This is the upper arm of a palletizing robot, between shoulder and elbow. Sizes count from the shoulder axis and the shoulder reducer's mounting face.

- Shoulder reducer: 464 mm pilot, sixteen M16 and a 12 mm dowel on a 512 mm circle.
- Elbow reducer: parallel axis 1,300 mm away, face set back 89 mm; 120 mm spigot, fifteen M16 on a 200 mm circle, screwed from behind, and a 12 mm dowel on a 236 mm circle.
- Balancer pin: 60 mm, pressed 70 mm deep into the back, 230 mm behind the face, 196 mm above the axis and 42 mm away from the elbow; it pulls up to 82 kN. Its 100 mm flange is held by six M8 on an 82 mm circle.
- Elbow stop: six M12 and two 16 mm pins on a 222 mm radius round the elbow.
- A cable bundle runs from shoulder side to elbow, protected.
- Peak torques: 22.5 kNm at the shoulder, 17.5 kNm at the elbow. Sideways: 7 kN, acting 1,350 mm beyond the elbow.
- 40 a year, indoors.

Two large bearing faces, a closed box between them and a passage for cables call for a cored casting. At 40 a year that means sand, and ductile iron gives stiffness and tough threads.

The beam tapers with the load, from about 410 × 182 mm near the shoulder to 324 × 110 mm near the elbow, with 18 mm walls. The sideways load stresses the arm most at the core port nearer the elbow: 7 kN at 1.8 m is 12.6 kNm, which gives about 40 MPa across the section there and, as the hole crowds the stress, some 90 MPa at the port's rim. Common ductile iron yields at 250 MPa or more. Deflection matters more than strength.

The sides lean 8 mm from the middle to each edge, so the pattern draws. Two round ports in the outer face and the open hubs hold the core and let it out. The first port, bored to 116 mm, then admits the cables.

The balancer's boss stands inside the hub, so its pull enters the hub wall directly. A flange sector round the elbow carries the stop. Both reducer faces look the same way, so they are machined from one side, with a pilot bore and a dowel hole each. An eye on the shoulder hub lifts the casting. It is 24 mm thick, because a shackle whose 19 mm pin passes its 20 mm hole opens only about 27 mm; an eye of 48 mm would take no ordinary shackle. The casting's 290 kg press on the hole with only some 6 MPa, and across the arm the eye stands in line with the centre of mass, so the arm hangs without leaning sideways. Along the arm, though, the centre of mass lies 437 mm toward the elbow and 310 mm below the hole: on the eye alone the arm swings elbow down, to some 55° from level. To lift it level, a second sling goes round the beam next to the elbow.

The part in build123d (millimetres):

```python
"""Link arm. The shoulder axis is the y axis, the elbow lies along +x and z is up; the shoulder reducer's mounting face is at y = -115 and looks to +y."""

from collections import namedtuple
from functools import cache
from build123d import *

LINK = 1300
Reducer = namedtuple("Reducer", "flange_r flange_t body_r depth carrier_r proud spigot_d spigot_l case_ring carrier_ring sunk pinion_r dowels")
MAIN = Reducer(280, 45, 232, 120, 195, 8, 180, 16, (256, 16, [11.25 + 22.5 * k for k in range(16)]), (125, 20, [90 * k + a for k in range(4) for a in (-18, 0, 18)]), 10, 28, (12, 180, 160, 45))
ELBOW = Reducer(200, 75, 160, 80, 135, 4, 120, 16, (180, 12, [15 * k for k in range(24)]), (100, 16, [24 * k for k in range(15)]), 30, 28, (12, 187.5, 118, 12))
COLUMN_LEFT = -62
LUG = (-42, 196)
PIN_FLANGE = 100
PIN_SEAT = 70
PIN_D = 60
HUB_FACE = COLUMN_LEFT - MAIN.proud - MAIN.flange_t
HUB_BACK, HEAD_FACE, HEAD_BACK, HEAD_WALL, HEAD_R = -345, -204, -310, 32, 195
LINK_ROWS = [(110, -336, -150, 232, 50), (330, -342, -160, 205, 55), (560, -342, -176, 178, 55), (800, -334, -194, 162, 50), (1030, -318, -208, 162, 42), (1250, -303, -212, 168, 36)]
LINK_WALL, LINK_PORTS, LINK_PORT_D = 18, (430, 850), 116
ELBOW_RING = (-30, 114)
THREAD = {3: (0.5, 3.4, 5.5, 2.5), 4: (0.7, 4.5, 7, 3), 5: (0.8, 5.5, 8.5, 4), 6: (1, 6.6, 10, 5), 8: (1.25, 9, 13, 6), 10: (1.5, 11, 16, 8),
          12: (1.75, 13.5, 18, 10), 16: (2, 17.5, 24, 14), 20: (2.5, 22, 30, 17), 24: (3, 26, 36, 19)}
CUT = Mode.SUBTRACT
FACING = {"+Z": Rot(0, 0, 0), "-Z": Rot(180, 0, 0), "+Y": Rot(-90, 0, 0), "-Y": Rot(90, 0, 0), "+X": Rot(0, 90, 0), "-X": Rot(0, -90, 0)}
Holes = namedtuple("Holes", "places d depth kind through pitch sink", defaults=("drill", True, 0, None))


def at(x=0, y=0, z=0, way="+Z"):
    """A place whose own z axis points that way."""
    return Pos(x, y, z) * FACING[way]


ALONG_Y = at(way="+Y")


def ring(place, radius, angles):
    return [place * Rot(0, 0, a) * Pos(radius, 0) for a in angles]


def raised(places, height):
    return [p * Pos(0, 0, height) for p in places]


def clear(places, screw, depth, sink=None):
    """Clearance holes; sink is a counterbore (diameter, depth) or a countersink (diameter,)."""
    return Holes(places, THREAD[screw][1], depth, sink=sink)


def tapped(places, screw, depth, through=False, pitch=None):
    return Holes(places, screw, depth, "tap", through, pitch or THREAD[screw][0])


def reamed(places, d, depth, tight=False, through=True):
    """Holes for dowels: tight ones hold them, the others slide over them."""
    return Holes(places, d - 0.02 if tight else d + 0.03, depth, "ream", through)


def outline(points):
    """A polygon; a third number rounds that corner."""
    turn = sum(a[0] * b[1] - a[1] * b[0] for a, b in zip(points, points[1:] + points[:1]))
    with BuildSketch() as sketch:
        Polygon(*[p[:2] for p in (points if turn > 0 else points[::-1])], align=None)
        for x, y, radius in (p for p in points if len(p) > 2):
            fillet(sketch.vertices().sort_by_distance((x, y, 0))[0], radius)
    return sketch.sketch


def turned(points, place=Pos(), mode=Mode.ADD):
    """Revolves a half section (radius, height) about the z axis of place."""
    revolve(place * Rot(90, 0, 0) * outline(points), Axis.Z.located(place), mode=mode)


def disc(d, z0, z1, *places, mode=Mode.ADD):
    with Locations(raised(places or [Pos()], (z0 + z1) / 2)):
        Cylinder(d / 2, abs(z1 - z0), mode=mode)


def seat(d, depth, place, lead=1):
    """A machined bore with its lead-in."""
    turned([(0, 0), (d / 2 + lead, 0), (d / 2, -lead), (d / 2, -depth), (0, -depth)], place, CUT)


def drill(*sets):
    for h in sets:
        if h.kind == "ream" and not h.through:  # it ends in the drill's point
            for place in h.places:
                turned([(0, 1), (h.d / 2, 1), (h.d / 2, -h.depth), (0, -h.depth - 0.3 * h.d)], place, CUT)
            continue
        disc(h.d, -h.depth - h.through, 1, *h.places, mode=CUT)
        if h.kind == "tap" and not h.through:
            disc(round(h.d - h.pitch + 0.01, 1), -h.depth - 3 * h.pitch, 0, *h.places, mode=CUT)
        if h.sink and len(h.sink) == 2:
            disc(h.sink[0], -h.sink[1], 1, *h.places, mode=CUT)
        elif h.sink:
            with Locations(h.places):
                Cone(h.d / 2, h.sink[0] / 2, (h.sink[0] - h.d) / 2, align=(Align.CENTER, Align.CENTER, Align.MAX), mode=CUT)


def case_ring(size, place):
    return ring(place, size.case_ring[0], size.case_ring[2])


def carrier_ring(size, place):
    return ring(place, size.carrier_ring[0], size.carrier_ring[2])


def case_dowel(size, face):
    """Its hole in the face that carries a reducer's case."""
    d, angle, _, _ = size.dowels
    return reamed(ring(face, size.case_ring[0], [angle]), d, d + 2, True, False)


def carrier_dowel(size, face):
    """Its hole in the face that looks at a reducer's carrier."""
    d, _, radius, angle = size.dowels
    return reamed(ring(face, radius, [-angle]), d, d + 2, True, False)


PIN_SCREWS, PIN_FILLET = ring(Pos(), 41, range(12, 360, 60)), 3
LUG_SEAT, HOSE_PORT, HEAD_BOSS = at(LUG[0], HUB_BACK, LUG[1], "-Y"), at(LINK_PORTS[0], -338, 0, "-Y"), at(LINK + HEAD_R - 12, -258, 0, "+X")
RING_SEAT, RING_R, RING_END, RING_BOLT_R, RING_SCREWS, RING_PINS = at(LINK, HEAD_FACE, 0, "+Y"), 240, 104, 222, range(-13, 88, 20), (-23, 97)
LINK_TIES = clear([at(x, -160, z, "+Y") for x in LINK_PORTS for z in (-42, 42)], 6, 60)  # for the fixture, then for cable ties
LINK_HOLES = [
    tapped(case_ring(MAIN, at(y=HUB_FACE, way="+Y")), 16, 30),
    clear(carrier_ring(ELBOW, at(LINK, HEAD_FACE, 0, "+Y")), 16, HEAD_WALL),
    Holes([at(0, -232, 312, "+Y")], 20, 24),
    tapped(ring(RING_SEAT, RING_BOLT_R, [-a for a in RING_SCREWS]), 12, 24, True),
    Holes(ring(RING_SEAT, RING_BOLT_R, [-a for a in RING_PINS]), 16, 24),
    tapped([LUG_SEAT * p for p in PIN_SCREWS], 8, 16),
]
LINK_DOWELS = [case_dowel(MAIN, at(y=HUB_FACE, way="+Y")), carrier_dowel(ELBOW, RING_SEAT)]


def link_section(x, y0, y1, half, radius, wall=0):
    y0, y1, half, radius = y0 + wall, y1 - wall, half - wall, radius - wall
    return Plane.YZ.offset(x) * outline([(y0, 0, 300), (y0 + 8, -half, radius), (y1 - 8, -half, radius), (y1, 0, 300), (y1 - 8, half, radius), (y0 + 8, half, radius)])


def ring_flange(section):
    """The sector of the elbow head that carries the stop; its upper end falls straight to the head, with draft."""
    with BuildPart() as part:
        revolve(RING_SEAT * Rot(0, 0, -ELBOW_RING[1]) * Rot(90, 0, 0) * outline(section), Axis.Z.located(RING_SEAT), ELBOW_RING[1] - ELBOW_RING[0])
        split(bisect_by=Plane(ring(RING_SEAT, RING_R, [-RING_END])[0].position, z_dir=(1, 0, -0.05)))
    return part.part


@cache
def link_skin(stock=0):
    with BuildPart() as part:
        loft([link_section(*row) for row in LINK_ROWS])
        turned([(0, HUB_FACE + stock), (MAIN.flange_r, HUB_FACE + stock), (MAIN.flange_r, -255, 120), (250 - stock / 3, HUB_BACK - stock), (0, HUB_BACK - stock)], ALONG_Y * Rot(0, 0, 180))
        fillet(part.edges(Select.NEW), 8)
        turned([(0, HEAD_FACE + stock), (HEAD_R, HEAD_FACE + stock), (HEAD_R, -260, 60), (188, HEAD_BACK + 12, 18), (172 - stock * 4 / 3, HEAD_BACK - stock), (0, HEAD_BACK - stock)], at(LINK, way="+Y"))
        fillet(part.edges(Select.NEW), 4)
        add(ring_flange([(180, stock), (RING_R, stock), (RING_R, -21, 6), (180, -27)]))
        with BuildSketch(Plane.XZ.offset(232)):  # lifting eye, in line with the centre of mass across the arm only; a shackle with a 19 mm pin opens 27
            add(outline([(-30, 270), (30, 270), (22, 335, 20), (-22, 335, 20)]))
        extrude(amount=24)
        with Locations(HEAD_BOSS.position):
            Sphere(24)
    return part.part


@cache
def link_room():
    with BuildPart() as part:
        loft([link_section(*row, LINK_WALL) for row in LINK_ROWS[:-1] + [(1200, -316, -224, 110, 30)]])
        turned([(0, -270), (246, -270, 14), (228, -322, 20), (0, -322)], ALONG_Y * Rot(0, 0, 180))
        turned([(0, HUB_FACE), (258, HUB_FACE), (258, -270, 20), (0, -270)], ALONG_Y * Rot(0, 0, 180), CUT)
        disc(PIN_FLANGE + 4, -80, 0, LUG_SEAT, mode=CUT)
        disc(PIN_D - 8, -76, 10, LUG_SEAT)
        turned([(0, HEAD_FACE - HEAD_WALL - 3), (146, HEAD_FACE - HEAD_WALL - 3, 2), (152, HEAD_BACK - 10), (0, HEAD_BACK - 10)], at(LINK, way="+Y"))
        disc(110, -360, -290, *[at(x, way="+Y") for x in LINK_PORTS])
        turned([(0, HUB_FACE + 10), (MAIN.body_r - 4, HUB_FACE + 10), (MAIN.body_r - 4, HUB_FACE - 25), (MAIN.body_r + 4, HUB_FACE - 35), (MAIN.body_r + 4, -246, 8), (0, -246)], ALONG_Y)
        turned([(0, -280), (130, -280), (138, HUB_BACK - 10), (0, HUB_BACK - 10)], ALONG_Y * Rot(0, 0, 180))
    return part.part


with BuildPart() as part:
    add(link_skin())
    add(link_room(), mode=CUT)
    seat(2 * MAIN.body_r, 32, at(y=HUB_FACE, way="+Y"))
    seat(ELBOW.spigot_d, ELBOW.spigot_l + 1, at(LINK, HEAD_FACE, 0, "+Y"))
    disc(236, 0, 5, at(LINK, HEAD_FACE - HEAD_WALL, 0, "-Y"), mode=CUT)
    disc(506, 0, 30, at(y=HUB_BACK, way="-Y"), mode=CUT)
    disc(380, 0, 30, at(LINK, HEAD_BACK, 0, "-Y"), mode=CUT)
    seat(PIN_D, PIN_SEAT + 2, LUG_SEAT, PIN_FILLET)
    disc(LINK_PORT_D + 18, 0, 10, HOSE_PORT, mode=CUT)
    seat(LINK_PORT_D, 22, HOSE_PORT)
    drill(*LINK_HOLES, *LINK_DOWELS, LINK_TIES)

result = part.part
```
